Design a splash shield for the slicing head of a doner machine. It keeps fat and flying slices from the attendant and sends the slices down. It comes off for washing every night, without tools. Zero is on the carrying beam's top front edge, in line with the blade's centre; the meat is to the rear.

- The beam is 40 mm deep and 50 mm high and ends at 128 mm on the right. On its top stand two fixed pegs at ±90 mm, 20 mm back: 4 mm shank, 2 mm high, 7 mm head.
- The knife head, from −55 to +47 mm, passes through from the front.
- On the left the beam runs on past the shield to −160 mm, and joins an arm behind it, level with it.
- On the right a release knob sticks out on a 20 mm body, 85 mm back and 33 mm down.
- The cutting edge is 97 mm back and 10 mm down. Cover at least 120 mm below it.
- Low down, the shield must pass either side of a 205 mm round plate.

The meat may push it rearward or forward by hand force only. 150 a year.

One folded sheet of 1.2 mm stainless 304 does the job: smooth, light to lift, and free of seams that hold fat.

The front face hangs before the beam, with an opening from −62 to +50 mm for the knife head. The head's underside drops toward the front, and the shield comes off forward beneath it. An opening that ended level with the beam would catch on the head, so this one reaches 17 mm below the beam. Through that gap alone, fat and slices could fly out at the attendant, 40 to 57 mm under the cutting edge. The beam's designer is therefore asked for a strip of 1.2 mm stainless welded along the beam's underside, 2 mm behind the shield's face, from −66 to +54 mm and 20 mm high; it shuts the gap, and the shield still comes off forward. The shield isn't to be used without it. Beside the opening the face is whole, so the strip need be no longer. Two top flanges lie on the beam. Each has a keyhole: a 7.6 mm hole passes the peg's head, then the shield slides 7 mm to the left on a 4.4 mm slot. The slots run sideways, so a push from the meat cannot slide it off.

Below the beam, a 64 mm flap leans 22° toward the meat and brings the slices down close to it. It ends 139 mm under the cutting edge.

The side ears are about 258 mm apart, so the 205 mm plate passes with 26 mm each side. The left ear stays low, under the beam. The right one rises beside the knife, has a notch for the release knob, and splays out 3° to stay clear of the meat.

The part in CadQuery (millimetres):

```python
"""Shield. The brief's zero lies at (0, -465, 1615) here; +y is to the rear, and +z is up."""

import cadquery as cq

SIDES = (-1, 1)
ARM_D = 40
ARM_TOP = 1615
BEAM_FRONT = -465
GAUGE_Z = 1582
SHIELD_X, SHIELD_T = 130, 1.2
SHIELD_SPLAY, SHIELD_REACH = 3, 102  # the tall ear splays out, clear of a full cone
SHIELD_PEGS, KEYHOLE = [(s * 90, BEAM_FRONT + ARM_D / 2) for s in SIDES], 7  # the shield slides to the left under their heads, in keyholes
COVER_X = 48


def front(y):
    """The plane at y; sketches on it are (x, z), and it faces -y."""
    return cq.Plane.named("XZ", (0, y, 0))


def plate(plane, points, t):
    """Extrudes an outline by t from the plane. Its corners are (x, y), or (x, y, radius) where they are round."""
    sheet = cq.Workplane(plane).polyline([p[:2] for p in points]).close().extrude(t)
    for x, y, *radius in points:
        if radius:
            corner = plane.toWorldCoords((x, y, t / 2)).toTuple()
            sheet = sheet.edges(cq.selectors.NearestToPointSelector(corner)).fillet(radius[0])
    return sheet


def flange(plane, a, b, angle, flat, t):
    """Folds a flange from the edge a to b of a sheet on the plane, over a radius of t; the flange lies left of that edge.
    flat is its length, or its outline with x along the edge. Returns the flange and its own plane."""
    a, b, up = plane.toWorldCoords(a), plane.toWorldCoords(b), plane.zDir
    along, length = (b - a).normalized(), (b - a).Length
    bend = (
        cq.Workplane(cq.Plane(a, along, along.cross(up)))
        .rect(length, t, centered=False)
        .revolve(abs(angle), (0, -t), (-1, -t))
    )
    normal = cq.Plane(a, along, up).rotated((angle, 0, 0)).zDir
    folded = cq.Plane(a + (normal - up) * t, along, normal)
    if not isinstance(flat, list):
        flat = [(0, 0), (length, 0), (length, flat), (0, flat)]
    return bend.union(plate(folded, flat, t)), folded


t, face, top = SHIELD_T, front(BEAM_FRONT), ARM_TOP - SHIELD_T
half, knee, gap, left = SHIELD_X - 2 * t, 1526, COVER_X + 2, -62

part = plate(face, [(-half, knee), (half, knee), (half, top), (gap, top), (gap, 1548, 3), (left, 1548, 3), (left, top),
                    (-half, top)], t)  # the opening clears the head as the shield comes off forward; a strip under the beam shuts it below

for a, b in (((-half, top), (left, top)), ((gap, top), (half - 3, top))):
    part = part.union(flange(face, a, b, -90, 36, t)[0])

skirt, _ = flange(face, (half, knee), (-half, knee), -22,
                  [(0, 0), (2 * half, 0), (2 * half - 1, 64, 2), (1, 64, 2)], t)

low, pin, reach = top - knee, top - GAUGE_Z, SHIELD_REACH
ear, ear_plane = flange(face, (half, top), (half, knee), SHIELD_SPLAY - 90,
                        [(0, 0), (low, 0), (low + 60, 23, 3), (low + 59, 71, 4), (low + 28, reach, 4),
                         (pin + 15, reach, 2), (pin + 15, 72, 11), (pin - 11, 72, 11), (pin - 11, reach, 2),
                         (-80, reach, 4), (-90, reach - 11), (-90, 60), (-14, 6, 5)], t)
lip, _ = flange(ear_plane, (-90, 60), (-90, reach - 11), -50, 14, t)

short_ear, _ = flange(face, (-half, knee), (-half, 1558), -90,
                      [(0, 0), (32, 0), (32, 100, 4), (-28, 100, 4), (-59, 70, 4), (-60, 24, 3)], t)

part = part.union(skirt).union(ear).union(lip).union(short_ear)

for x, y in SHIELD_PEGS:
    slot = (
        cq.Workplane("XY", origin=(x + (2.2 - KEYHOLE) / 2, y, ARM_TOP))
        .slot2D(KEYHOLE + 2 * 2.2 - 2.2, 2 * 2.2)
        .extrude(t)
    )
    head = cq.Workplane("XY", origin=(x - KEYHOLE, y, ARM_TOP)).circle(7.6 / 2).extrude(t)
    part = part.cut(slot).cut(head)

result = part
```
